On a snare drum this part presses the upper head's ring down and so stretches its film; it also takes stick blows on its rim. The head's ring is 354.8 mm inside, 366.4 mm outside and 8 mm high. Heights count from its top face. The film leaves the ring there at 357.3 mm across and narrows to 354.3 mm at the playing face, 6 mm up. Eight vertical screws, 5.49 mm in diameter with 9.5 mm washers, stand evenly on a 378 mm circle and pull down with 400 N each. They may lean slightly. Fittings on the drum's side begin 25 mm below the datum, except for a knob and a lever between two of the screws, which stand higher but, from 15 mm below the datum upward, stay outside a radius of 187 mm. The part moves down by up to 6 mm in use. Sweat reaches it. Make 10,000 a year.

The part needs a ledge on the ring, eight lugs for the screws and a stiff rim, all at low mass. Drawn DC01 steel, 1.52 mm thick, gives these in one piece, and chrome protects it from sweat.

The upright wall is 356.4 mm inside and rises to 19 mm, so the rim stands 13 mm above the playing face. Its top is rolled outward to about 365 mm, which stiffens it and gives sticks a rounded edge.

Outside the ledge a skirt, 368 mm inside, hangs 8.5 mm down round the ring with 0.8 mm of clearance. It centres the hoop and stiffens it between screws. Eight rounded ears grow out of the ledge, and the skirt rises toward each.

The 6.2 mm holes leave the screws 0.7 mm to lean. They are pierced after drawing, so that forming cannot shift them.

The model, in CadQuery:

```python
"""Batter hoop."""

import math

import cadquery as cq

LUG_ANGLES = [22.5 + 45 * i for i in range(8)]
HOOP_T, HOOP_R, HOOP_H, HOOP_BEND = 1.52, 178.2, 19, 1.5
LIP_R = 182.5
SKIRT_R, SKIRT_H, SKIRT_BEND = 184, 8.5, 2
EAR_AT, EAR_R, EAR_BLEND, EAR_H, EAR_ARCH, EAR_HOLE = 181.5, 13.2, 26, 2.5, 50, 6.2
ROD_R = 189


def polar(radius, angle):
    return (radius * math.cos(math.radians(angle)), radius * math.sin(math.radians(angle)))


def hoop_step(t):
    """The room under shelf and ears, grown by t."""
    # The blend arcs are centred at blend_at from the axis, blend_angle to each side of an ear
    blend_at = SKIRT_R + EAR_BLEND
    ear_to_blend = EAR_R + EAR_BLEND
    blend_angle = math.degrees(
        math.acos((blend_at**2 + EAR_AT**2 - ear_to_blend**2) / (2 * blend_at * EAR_AT))
    )

    def ear_end(angle, side):
        """Where the ear's arc meets its blend."""
        ear = cq.Vector(*polar(EAR_AT, angle))
        blend = cq.Vector(*polar(blend_at, angle + side * blend_angle))
        point = ear + (blend - ear) * ((EAR_R + t) / ear_to_blend)
        return (point.x, point.y)

    rim = SKIRT_R + t
    plan = cq.Workplane("XY", origin=(0, 0, t)).moveTo(*polar(rim, LUG_ANGLES[-1] + blend_angle))
    for angle in LUG_ANGLES:
        plan = (
            plan.threePointArc(polar(rim, angle - 22.5), polar(rim, angle - blend_angle))
            .tangentArcPoint(ear_end(angle, -1), relative=False)
            .tangentArcPoint(ear_end(angle, 1), relative=False)
            .tangentArcPoint(polar(rim, angle + blend_angle), relative=False)
        )
    return plan.close().extrude(-SKIRT_H - t).faces(">Z").edges().fillet(SKIRT_BEND + t)


HOOP_ROOT = HOOP_R + HOOP_T / 2 + HOOP_BEND + HOOP_T / 2 + 0.4
BEND_OUT = HOOP_BEND + HOOP_T

# wall and rolled lip
wall = (
    cq.Workplane("XZ")
    .moveTo(HOOP_ROOT, 0)
    .lineTo(HOOP_R + BEND_OUT, 0)
    .tangentArcPoint((HOOP_R, BEND_OUT), relative=False)
    .lineTo(HOOP_R, HOOP_H - BEND_OUT)
    .tangentArcPoint((HOOP_R + BEND_OUT, HOOP_H), relative=False)
    .lineTo(LIP_R, HOOP_H)
    .lineTo(LIP_R, HOOP_H - HOOP_T)
    .lineTo(HOOP_R + BEND_OUT, HOOP_H - HOOP_T)
    .tangentArcPoint((HOOP_R + HOOP_T, HOOP_H - BEND_OUT), relative=False)
    .lineTo(HOOP_R + HOOP_T, BEND_OUT)
    .tangentArcPoint((HOOP_R + BEND_OUT, HOOP_T), relative=False)
    .lineTo(HOOP_ROOT, HOOP_T)
    .close()
    .revolve(360, (0, 0, 0), (0, 1, 0))
)

rod_holes = (
    cq.Workplane("XY")
    .polarArray(ROD_R, LUG_ANGLES[0], 360, len(LUG_ANGLES))
    .circle(EAR_HOLE / 2)
    .extrude(HOOP_H, both=True)
)

hoop = (
    hoop_step(HOOP_T)
    .cut(hoop_step(0))
    .cut(cq.Workplane("XY").circle(HOOP_ROOT).extrude(HOOP_H, both=True))
    .union(wall)
    .cut(rod_holes)
)

# the skirt rises toward each ear
arch = (
    cq.Workplane("YZ", origin=(ROD_R, 0, -EAR_H - EAR_ARCH))
    .circle(EAR_ARCH)
    .extrude(15, both=True)
)
for angle in LUG_ANGLES:
    hoop = hoop.cut(arch.rotate((0, 0, 0), (0, 0, 1), angle))

result = hoop
```
